A welded pedestal for a robot arm has a 12 mm web standing between two upright side plates, whose inner faces are 272 mm apart. Design the shelf that fills one bay. Measured from the web's face, the side plates reach 144 mm forward, and nothing may stand out past them. Upright weld beads run down both corners where web and sides meet. Each shelf carries 10 kg of welding tips and hand tools, and should also tie the two side plates together against the arm's jolts. It stands in a dusty shop with weld spatter. The pedestal has four such bays, so 1,600 shelves are needed a year.

The shelf is a flat plate of S235, the usual weldable steel, laser cut and welded to the web and both sides.

It is 272 mm wide to meet both side plates and 142 mm deep, which leaves its front edge 2 mm behind theirs. The two rear corners are cut off by 12 mm, so that the plate passes the upright weld beads and sits flat against the web.

The tools hardly load it. Taken as a simple beam with 100 N in the middle, it sees 100 × 272 / 4 = 6,800 N mm on a section modulus of 142 × 8² / 6 = 1,515 mm³, or 4.5 MPa. I choose 8 mm for the other duty: it gives a sound fillet weld to 12 mm plate and a stiff tie between the sides. No bends or holes are needed.

The model, in build123d:

```python
"""Shelf."""

from build123d import *

DOWN = (Align.CENTER, Align.CENTER, Align.MAX)


def cut_holes(table):
    for row in table:
        with Locations(*[row.face.location * Pos(*spot) for spot in row.spots]):
            Cylinder(row.d / 2, row.depth, align=DOWN, mode=Mode.SUBTRACT)
            if row.lead:
                Cone(row.d / 2, row.d / 2 + row.lead, row.lead, align=DOWN, mode=Mode.SUBTRACT)


def outline(points, plane=Plane.XY):
    """A sketch through points; a third number rounds that corner."""
    if sum(a[0] * b[1] - a[1] * b[0] for a, b in zip(points, points[1:] + points[:1])) < 0:
        points = points[::-1]
    with BuildSketch(plane) as sketch:
        with BuildLine():
            Polyline(*[p[:2] for p in points], close=True)
        make_face()
        for p in points:
            if len(p) > 2:
                fillet(sketch.vertices().sort_by_distance((*p[:2], 0))[0], p[2])
    return sketch.sketch


def slab(shape, plane, amount, taper=0, mode=Mode.ADD, edge=0):
    """Extrudes an outline (points or a sketch) from a plane, with draft; edge rounds the far end."""
    with BuildPart() as prism:
        extrude(outline(shape) if isinstance(shape, list) else shape, amount=abs(amount), taper=taper)
        if edge:
            fillet(prism.faces().sort_by(Axis.Z)[-1].edges(), edge)
    add(plane * (prism.part if amount > 0 else prism.part.mirror(Plane.XY)), mode=mode)


def plate(shape, thickness, table=()):
    with BuildPart() as flat:
        slab(shape, Plane.XY, thickness)
        cut_holes(table)
    return flat.part


COLUMN_W, COLUMN_D, COLUMN_T = 296, 300, 12
SHELF_T = 8
SHELF_W, SHELF_D = COLUMN_W - 2 * COLUMN_T, (COLUMN_D - COLUMN_T) / 2 - 2

w, snipe = SHELF_W / 2, 12  # the snipes pass the web's welds

result = plate([(snipe - w, 0), (w - snipe, 0), (w, snipe), (w, SHELF_D), (-w, SHELF_D), (-w, snipe)], SHELF_T)
```
